- Closes the fixed end of an air-cooled fuel cell stack, spreads the clamp load over the cells and insulates them (66 V). The stack stands on it.
- Datum: centre of the cell face; x across, y up.
- Against the cell face: a live copper sheet, 2 mm thick. It lies 1.5 mm inside an outline of 304 x 68 with ears 20 x 31 at upper left and lower right. Cover its edge, except at a tab on the right above y = −9, without touching the graphite behind it.
- Outside: three steel bridges, 52 wide, at x = −104, 0, 104. Each presses with 2 kN on a face 16 from the datum. Their legs are 62 apart inside. Their feet, 5 from the datum, bend 0.6 inward and must stay free.
- Sleeved rods, 5.6 thick, pass through the middle of each bridge's width at y = ±43. M5 screw tips 19.5 either side of them reach 1 past the cell face.
- Two 3 mm dowels are glued in at (−166.5, 26) and (166.5, −11).
- Up to 75 °C, damp; stack height at most 115. 2,000 a year.

The plate must be stiff, insulating and full of local shapes, so I mould it in glass-filled PPS, which bears 75 °C and damp.

A crown 11 mm high on a 5 mm base reaches the bridges' 16 mm. At its root it is 61 mm wide, inside legs 62 apart. I core it from the cell face to a 3 mm wall, with ribs on a grid of 20.8 x 14 mm; 20.8 is a fifth of the bridges' pitch, so a rib stands under each pair of rods. The ribs are at most 1.9 mm thick, thin enough not to sink the outer face.

Flanges bring the height to 104 mm and carry the rod holes, 6.5 mm wide. Seats under the bridges' feet leave 0.9 mm over their pads, more than the 0.6 mm of bending. Pockets, closed toward the cells and open at the flange's edge, catch the screw tips; they reach 1.5 mm beyond the cell face.

The lip round the copper is 1.7 mm high, so it stops 0.3 mm short of the graphite and the load goes through the copper. One dowel socket is a slot, for the moulding's shrinkage.

CAD program (build123d, mm):

```python
"""Fixed end plate. Cell face on z = 0; the smooth crown is cored out and ribbed from that side."""

import math
from build123d import *

HEIGHT = 104  # over the end plates' flanges
MID = HEIGHT / 2
DRAFT = 1
SLOPE = math.tan(math.radians(DRAFT))
CELL_W, CELL_H, CELL_R = 304, 68, 6
EAR_W, EAR_H, EAR_ROOT_R = 20, 31, 5
PORT_X, PORT_Y = 157, (CELL_H - EAR_H) / 2
DOWEL_X, DOWEL_RISE = 166.5, 7.5  # both lie over their ears' middle, so that no layer goes on turned round
DOWEL_HOLE, DOWEL_SLOT, END_SLOT, SOCKET_DEPTH = 3.2, 3.7, 5.2, 3.5  # the end plates' slots take up their shrinkage
LIP_W, LIP_H = 1, 1.7  # the lip stops short of the graphite, so that the clamp load passes through the copper collector
ROD_PITCH, ROD_SPAN = 104, 86
FLANGE_W, FLANGE_R, FLANGE_ROOT_R, EDGE_R = 268, 4, 1.5, 0.8
WALL, RIB, CORE_R, FLOOR_R = 3, 2, 1.5, 0.8
CORE_COLUMNS, CORE_PITCH = 14, ROD_PITCH / 5  # a rib stands under each pair of rods
BASE_T = 5
CROWN_T, CROWN_INSET, CROWN_DRAFT = 11, 3.5, 2
CROWN_R, CROWN_CORNER_R, CROWN_ROOT_R = 2.5, 4, 1.2
CROWN_ROWS, CROWN_ROW_PITCH = 4, 14
CROWN_RIB = 1.4  # 0.6 of the wall at its root, so that the glossy crown doesn't sink
END_RIB_Y = 5  # a rib halves the pocket beside each ear
RELIEF_FROM, RELIEF_TO = 2.5, 8  # from the edge: the wall follows the step at the crown's foot
SOCKET_PAD = 10  # the relief stops at the dowels' sockets
FLANGE_CORE_W, FLANGE_CORE_H, FLANGE_CORE_SPAN = 47, 15.5, 84.5
SEAT_PLAY, SEAT_DEPTH, SEAT_FROM = 0.5, 1.8, 33
PAD_PITCH, PAD_GAP = 17, 0.9  # the clamp load draws the strap's toes 0.6 toward the pads
GUARD_W, GUARD_FROM, GUARD_DEPTH, GUARD_WALL = 10, 37.5, 1.5, 1.2  # pockets for the tips of mounting screws
FIXED_ROD_HOLE = 6.5
STRAP_W = 52
MOUNT_PITCH = 39
ROD_X = (-ROD_PITCH, 0, ROD_PITCH)
RODS = [(x, side * ROD_SPAN / 2) for side in (1, -1) for x in ROD_X]
MANIFOLDS = [(-PORT_X, PORT_Y), (PORT_X, -PORT_Y)]  # the cells' hydrogen ducts, which end short of this plate: the inlet is high, the outlet low, so that water drains
DOWELS = [(-DOWEL_X, DOWEL_RISE + PORT_Y), (DOWEL_X, DOWEL_RISE - PORT_Y)]
UP = (Align.CENTER, Align.CENTER, Align.MIN)
DOWN = (Align.CENTER, Align.CENTER, Align.MAX)


def rounded_polygon(corners):
    """A polygon from corners (x, y, radius), counter-clockwise."""
    with BuildSketch() as polygon:
        Polygon([(x, y) for x, y, _ in corners], align=None)
        for x, y, radius in corners:
            if radius:
                fillet(polygon.vertices().sort_by_distance((x, y, 0))[0], radius)
    return polygon.sketch


def rounded_rectangle(width, height, radius):
    with BuildSketch() as outline:
        RectangleRounded(width, height, radius)
    return outline.sketch


def cell_corners(inset=0.0, hand=1, corner=None, ear_w=EAR_W):
    """The cell's outline, drawn in by inset; hand = -1 as seen from the fixed end."""
    side, ear = CELL_W / 2 - inset, CELL_W / 2 + ear_w - inset
    top, root = CELL_H / 2 - inset, CELL_H / 2 - EAR_H + inset
    radius = corner or CELL_R - inset
    half = [(side, root, EAR_ROOT_R + inset), (ear, root, radius), (ear, top, radius), (-side, top, radius)]
    return [(way * x, way * hand * y, r) for way in (1, -1) for x, y, r in half][::hand]


def cell_outline(inset=0.0, hand=1, corner=None, ear_w=EAR_W):
    return rounded_polygon(cell_corners(inset, hand, corner, ear_w))


def dowel_holes(slot=DOWEL_SLOT, hand=1, offset=0.0):
    """A slot in the inlet's ear and a round hole in the outlet's."""
    inlet, outlet = [(x, -hand * up) for x, up in DOWELS]
    with BuildSketch() as holes:
        with Locations(inlet):
            SlotOverall(slot + 2 * offset, DOWEL_HOLE + 2 * offset)
        with Locations(outlet):
            Circle(DOWEL_HOLE / 2 + offset)
    return holes.sketch


def from_above(z):
    """Turns a groove or pocket over, so that it opens upward at this height."""
    return Location((0, 0, z), (180, 0, 0))


def drafted(sketch, height, radius):
    """A moulded form that starts at z = 0, narrows by the draft and is rounded at its far end."""
    with BuildPart() as form:
        extrude(sketch, height, dir=(0, 0, 1))
        draft(form.faces().filter_by(Plane.XY, reverse=True), Plane.XY, DRAFT)
        fillet(form.edges().group_by(Axis.Z)[-1], radius)
    return form.part


def core(sketch, depth):
    return drafted(sketch, depth, FLOOR_R)


def box_core(width, height, depth):
    return core(rounded_rectangle(width, height, CORE_R), depth)


def across(half):
    """A prism right across the stack, from the corners (y, z) of its upper half."""
    with BuildPart() as prism:
        with BuildSketch(Plane.YZ):
            Polygon(half + [(-y, z) for y, z in reversed(half)], align=None)
        extrude(amount=CELL_W, both=True)
    return prism.part


def footed(sketch, height):
    """A low pad or step whose root is blended into the face on z = 0."""
    size = sketch.bounding_box().size
    with BuildPart() as pad:
        extrude(sketch, height, dir=(0, 0, 1))
        Box(size.X + 2 * WALL, size.Y + 2 * WALL, WALL, align=DOWN)
        fillet(pad.faces().filter_by(Plane.XY).sort_by(Axis.Z)[1].inner_wires()[0].edges(), FLOOR_R)
        split(bisect_by=Plane.XY)
    return pad.part


def standing(sketch):
    """A low wall on an end plate's cell face, toward the cells."""
    with BuildPart() as wall:
        extrude(sketch, LIP_H, dir=(0, 0, -1))
        draft(wall.faces().filter_by(Plane.XY, reverse=True), Plane.XY, -DRAFT)
    return wall.part


def lip(hand):
    """It runs round the collector, and is open where the tab leaves."""
    with BuildSketch() as band:
        add(cell_outline(hand=hand))
        add(cell_outline(LIP_W, hand=hand), mode=Mode.SUBTRACT)
        with Locations((CELL_W / 2 - CELL_R, hand * (CELL_R - EAR_H))):
            Rectangle(2 * EAR_W, CELL_H, align=(Align.MIN, Align.CENTER), mode=Mode.SUBTRACT)
    return standing(band.sketch)


def ear_ribs(width, length):
    """A cross behind each manifold, and a rib beside it."""
    with BuildSketch() as ribs:
        with Locations(MANIFOLDS):
            Rectangle(width, EAR_H)
        with Locations(*MANIFOLDS, (-PORT_X, -END_RIB_Y), (PORT_X, END_RIB_Y)):
            Rectangle(length, width)
    return ribs.sketch


top, grid_w = BASE_T + CROWN_T, (CORE_COLUMNS - 2) * CORE_PITCH
rib_l = 2 * PORT_X - grid_w
with BuildPart() as plate:
    with BuildSketch() as base:
        add(cell_outline(hand=-1))
        RectangleRounded(FLANGE_W, HEIGHT, FLANGE_R)
        fillet([v for v in base.vertices() if math.dist((abs(v.X), abs(v.Y)), (FLANGE_W / 2, CELL_H / 2)) < 0.01], FLANGE_ROOT_R)
    extrude(amount=BASE_T, taper=DRAFT)
    fillet(plate.faces().sort_by(Axis.Z)[-1].edges(), EDGE_R)
    with BuildSketch(Plane.XY.offset(BASE_T)):
        add(cell_outline(CROWN_INSET, hand=-1, corner=CROWN_CORNER_R))
    extrude(amount=CROWN_T, taper=CROWN_DRAFT)
    fillet(plate.faces().sort_by(Axis.Z)[-1].edges(), CROWN_R)
    fillet(plate.faces().filter_by(Plane.XY).sort_by(Axis.Z)[1].inner_wires()[0].edges(), CROWN_ROOT_R)

    # Seats for the straps' feet, with pads beside each rod and a guard behind each mounting hole
    seat_l, guard_l = 2 * (MID - SEAT_FROM), 2 * (MID - GUARD_FROM)
    pad = footed(rounded_rectangle(RIB, seat_l + RIB, EDGE_R), SEAT_DEPTH - PAD_GAP)
    guard = footed(rounded_rectangle(GUARD_W + 2 * GUARD_WALL, guard_l + 2 * GUARD_WALL, CORE_R + GUARD_WALL), GUARD_DEPTH + GUARD_WALL)
    with GridLocations(ROD_PITCH, HEIGHT, len(ROD_X), 2):
        with Locations(from_above(BASE_T)):
            add(box_core(STRAP_W + 2 * SEAT_PLAY, seat_l, SEAT_DEPTH), mode=Mode.SUBTRACT)
        with GridLocations(PAD_PITCH, 0, 2, 1), Locations((0, 0, BASE_T - SEAT_DEPTH)):
            add(pad)
        with GridLocations(MOUNT_PITCH, 0, 2, 1):
            with Locations(from_above(0)):
                add(guard)
            with Locations(from_above(BASE_T)):
                add(box_core(GUARD_W, guard_l, BASE_T + GUARD_DEPTH), mode=Mode.SUBTRACT)
    add(across([(MID - abs(z) * SLOPE, z) for z in (-top, 0, top + WALL)]), mode=Mode.INTERSECT)
    with Locations(RODS):
        Cylinder(FIXED_ROD_HOLE / 2, BASE_T, align=UP, mode=Mode.SUBTRACT)

    # Cell side: a grid of pockets, and in each ear two crossed ribs and a boss with the dowel's socket
    with BuildSketch(mode=Mode.PRIVATE) as ends:
        add(cell_outline(CROWN_INSET + WALL, hand=-1, corner=CORE_R))
        Rectangle(grid_w + CROWN_RIB, CELL_H, mode=Mode.SUBTRACT)
        add([ear_ribs(CROWN_RIB, rib_l), dowel_holes(END_SLOT, hand=-1, offset=CROWN_RIB)], mode=Mode.SUBTRACT)
        fillet([*ends.vertices(Select.LAST), *ends.vertices().group_by(lambda corner: abs(corner.X))[0]], CORE_R)
    with BuildSketch(mode=Mode.PRIVATE) as relief:
        add(cell_outline(RELIEF_FROM, hand=-1))
        add(cell_outline(RELIEF_TO, hand=-1, corner=CORE_R), mode=Mode.SUBTRACT)
        add(ear_ribs(RIB, rib_l), mode=Mode.SUBTRACT)
        with Locations(DOWELS), Locations((0, -DOWEL_HOLE)):
            Rectangle(SOCKET_PAD, SOCKET_PAD, align=(Align.CENTER, Align.MIN), mode=Mode.SUBTRACT)
    add([core(end, top - WALL) for end in ends.faces()], mode=Mode.SUBTRACT)
    add([core(stretch, BASE_T - WALL) for stretch in relief.faces()], mode=Mode.SUBTRACT)
    with GridLocations(CORE_PITCH, CROWN_ROW_PITCH, CORE_COLUMNS - 2, CROWN_ROWS):
        add(box_core(CORE_PITCH - CROWN_RIB, CROWN_ROW_PITCH - CROWN_RIB, top - WALL), mode=Mode.SUBTRACT)
    with GridLocations(ROD_PITCH, FLANGE_CORE_SPAN, 2, 2):
        add(box_core(FLANGE_CORE_W, FLANGE_CORE_H, BASE_T - WALL), mode=Mode.SUBTRACT)
    extrude(dowel_holes(END_SLOT, hand=-1), SOCKET_DEPTH, mode=Mode.SUBTRACT)
    add(lip(hand=-1))

result = plate.part
```
